On the upper corners of a current transformer's housing, this part fills a pocket and keeps fingers off a closing screw. Measure from the corner where the leg's outer face and the top would meet. The pocket runs 14.5 mm along the top, 12 down and 27 across, with its inner corner bevelled by 5.2. The housing's corner has a radius of 12, which should carry on.

The M4 screw stands 5.5 from the leg's outer face, at mid-width. Its 7.5 mm head is put in after this part and ends 9 mm below the top, on a 7 mm flange that stands 2 mm off the pocket's floor. A later version with terminals needs four 5 mm wire entries, two in the top and two in the side, 17 apart and 8 from the corner. V-0 plastic, solvent-cemented to PC-ABS. 40,000 a year, no load but handling.

A thin shell is all that handling asks for, so it is an injection moulding in PC-ABS V0, the housing's own plastic, with even 1.3 mm walls. It is hollow and open toward the pocket's floor, which leaves room for the sleeve's flange and later for terminals.

The outside follows the housing's 12 mm corner, set in a little to match the draft at mid-width. At the floor it is 26.8 across in a pocket of 27, a gap of 0.1 a side for cement. Its inner corner is bevelled by 5.8 against the pocket's 5.2, so it seats without touching there.

The screw's hole is 8.1 mm. A 7.5 head passes with 0.3 all round. On the hole's axis it ends about 7 below the rounded surface; a test finger is to confirm that this is out of reach. The four 5 mm wire entries are moulded in now, so one tool serves both versions. Those in the side need a slide.

The model, in CadQuery:

```python
"""Cap, modelled upside down: z runs down from the housing's top, x inward from the leg's outer face, and y = 0 is mid-width."""

import math
import cadquery as cq

DEPTH = 32
WALL = 2.2
DRAFT = 0.5
CORNER = 41
OUTER_R = 12
PLAY = 0.1
MID = DEPTH / 2
LEAN = math.tan(math.radians(DRAFT))
POCKET_X, POCKET_Z, POCKET_W = 14.5, 12, 27
CAP_BEVEL = 5.8  # it clears the pocket's bevel of 5.2
CAP_HOLE, CAP_HOLE_AT, CAP_HOLE_PITCH, CAP_SCREW_HOLE = 5, 8, 17, 8.1
CAP_WALL = 1.3
CLOSE_INSET = 5.5


def pocket_outline(bevel):
    """The cap's pocket from the front, measured from the housing's outer corner."""
    x, z = POCKET_X, POCKET_Z
    return cq.Workplane("XZ").polyline(
        [(-WALL, -WALL), (x, -WALL), (x, z - bevel), (x - bevel, z), (-WALL, z)]
    ).close()


def cap_body(inset):
    """The cap's outside, or with an inset the hollow under it."""
    skin, back = LEAN * MID + inset, POCKET_X - 2 * PLAY - inset
    length, width = 2 * back, POCKET_W - 2 * (PLAY + inset)
    narrowing = 2 * POCKET_Z * LEAN
    drafted = (
        cq.Workplane("XY", origin=(0, 0, POCKET_Z))
        .rect(length, width)
        .workplane(offset=-POCKET_Z)
        .rect(length - narrowing, width - narrowing)
        .loft(ruled=True)
    )
    return (
        cq.Workplane("XY")
        .box(CORNER, 2 * POCKET_W, CORNER, centered=(False, True, False))
        .edges("|Y")
        .fillet(OUTER_R - skin)
        .translate((skin, 0, skin))
        .intersect(drafted)
    )


def cap_holes(way):
    """Cutters along z or x. The four small holes serve the kit's version with terminals, and are empty here."""
    ys = (-CAP_HOLE_PITCH / 2, CAP_HOLE_PITCH / 2)
    if way == "x":
        return (
            cq.Workplane("YZ")
            .pushPoints([(y, CAP_HOLE_AT) for y in ys])
            .circle(CAP_HOLE / 2)
            .extrude(CLOSE_INSET)
        )
    return (
        cq.Workplane("XY")
        .pushPoints([(CAP_HOLE_AT, y) for y in ys])
        .circle(CAP_HOLE / 2)
        .extrude(POCKET_Z)
        .pushPoints([(CLOSE_INSET, 0)])
        .circle(CAP_SCREW_HOLE / 2)
        .extrude(POCKET_Z)
    )


result = (
    cap_body(0)
    .cut(cap_body(CAP_WALL))
    .intersect(pocket_outline(CAP_BEVEL).extrude(POCKET_W, both=True))
    .cut(cap_holes("z"))
    .cut(cap_holes("x"))
)
```
